Each lift motor of a drone stands on a clamp round its boom, and this is the clamp's upper half; 240 are needed yearly. All sizes start where the motor's vertical axis crosses the axis of the 27 mm carbon collar on the boom. The motor is 54 mm across, its foot lies 16 mm up and has four M3 threads on a 25 mm circle. A fixed sleeve round the shaft ends in a 12.9 mm head, 15 mm up, which must key this part. Three motor leads come up in a 10.2 mm rubber bush 18 mm along the boom. The lower half is pulled up by four M3 screws on a 34 x 32 mm pattern. The rotor lifts with 35 N and twists with 0.7 N m.

The part needs an accurate tube seat and sound M3 threads in little height, so it is milled from 6061-T6.

Its plan is a 55 mm drum under the motor, with pads that lengthen it to 60 mm along the boom. The 27.05 mm groove bears mainly on a 6 mm seat at each end. With seats 54 mm apart, 0.7 N m becomes only 13 N at each.

Between them a cross-shaped pocket, 14 mm deep, takes out weight and makes room for the motor screws' heads above the collar. It leaves a 2 mm roof under the motor. The corners outside the cross stay solid for the four clamp threads.

The lower face stops 0.25 mm above the collar's axis, so the clamp tightens before the halves touch. A 13 mm centre bore fits over the sleeve's head, and a 10 mm hole grips the lead bush. The top edge has a 0.8 mm bevel.

The part in build123d (millimetres):

```python
"""Mount top."""

from math import cos, hypot, radians, sin
from build123d import *

COLLAR_D = 27
MOUNT_D = 55
MOUNT_UP = 16
MOUNT_PAD = 31
MOUNT_LENGTH = 60
MOUNT_BEVEL = 0.8
MOUNT_POCKET_D, MOUNT_POCKET, MOUNT_SEAT, MOUNT_DEPTH, MOUNT_CORNER = 51, (26, 24), 6, 14, 4.5  # a cross; the seats at its ends
MOUNT_BORE = COLLAR_D + 0.05
CLAMP_GAP = 0.25
CLAMP_HOLES = (34, 32)
MOTOR_PCD = 25
LEAD_Y = 18
LEAD_HOLE = 10
GUARD_HEAD = (12.9, 1.5)
MOTOR_HOLES = [(MOTOR_PCD / 2 * cos(a), MOTOR_PCD / 2 * sin(a)) for a in map(radians, (45, 135, 225, 315))]
CUT, KEEP = Mode.SUBTRACT, Mode.INTERSECT
Y = Vector(0, 1, 0)
Z = Vector(0, 0, 1)
ON_BASE = (Align.CENTER, Align.CENTER, Align.MIN)


def rounds(starts, way, d, length, mode=Mode.ADD, at=Location()):
    """Pins, bosses or holes, one from each start."""
    with Locations(*[at * Plane(tuple(start), z_dir=way).location for start in starts]):
        Cylinder(d / 2, length, align=ON_BASE, mode=mode)


def corners(size, x=0, y=0):
    return [(x + i * size[0] / 2, y + j * size[1] / 2) for i in (1, -1) for j in (-1, 1)]


def mount_pocket():
    with BuildSketch() as pocket:
        Circle(MOUNT_POCKET_D / 2)
        Rectangle(MOUNT_D, MOUNT_POCKET[1], mode=KEEP)
        Rectangle(MOUNT_POCKET[0], MOUNT_LENGTH - 2 * MOUNT_SEAT)
        fillet([v for v in pocket.vertices() if abs(v.Y) > 1], MOUNT_CORNER)
    return pocket.sketch


def mount_blank(z0, z1):
    """Either half of a mount: a drum with a pad fore and aft, a groove for the boom, and a pocket that is open below."""
    with BuildPart() as half:
        with BuildSketch(Plane.XY.offset(z0)) as outline:
            Circle(MOUNT_D / 2)
            RectangleRounded(MOUNT_PAD, MOUNT_LENGTH, 1.5)
            fillet([v for v in outline.vertices() if abs(hypot(v.X, v.Y) - MOUNT_D / 2) < 0.01 and abs(v.Y) > 1], MOUNT_CORNER)
        extrude(amount=z1 - z0)
        extrude(mount_pocket(), amount=MOUNT_DEPTH if z1 > 0 else z0, mode=CUT)
        rounds([(0, -MOUNT_LENGTH, 0)], Y, MOUNT_BORE, 2 * MOUNT_LENGTH, CUT)
    return half.part


with BuildPart() as half:
    add(mount_blank(CLAMP_GAP, MOUNT_UP))
    chamfer(half.faces().sort_by(Axis.Z)[-1].edges(), MOUNT_BEVEL)
    rounds([(0, 0, 0)], Z, GUARD_HEAD[0] + 0.1, MOUNT_UP, CUT)
    rounds([(0, LEAD_Y, 0)], Z, LEAD_HOLE, MOUNT_UP, CUT)
    rounds([(x, y, 0) for x, y in MOTOR_HOLES], Z, 3.4, MOUNT_UP, CUT)
    rounds([(x, y, 0) for x, y in corners(CLAMP_HOLES)], Z, 3, MOUNT_UP, CUT)  # M3

result = half.part
```
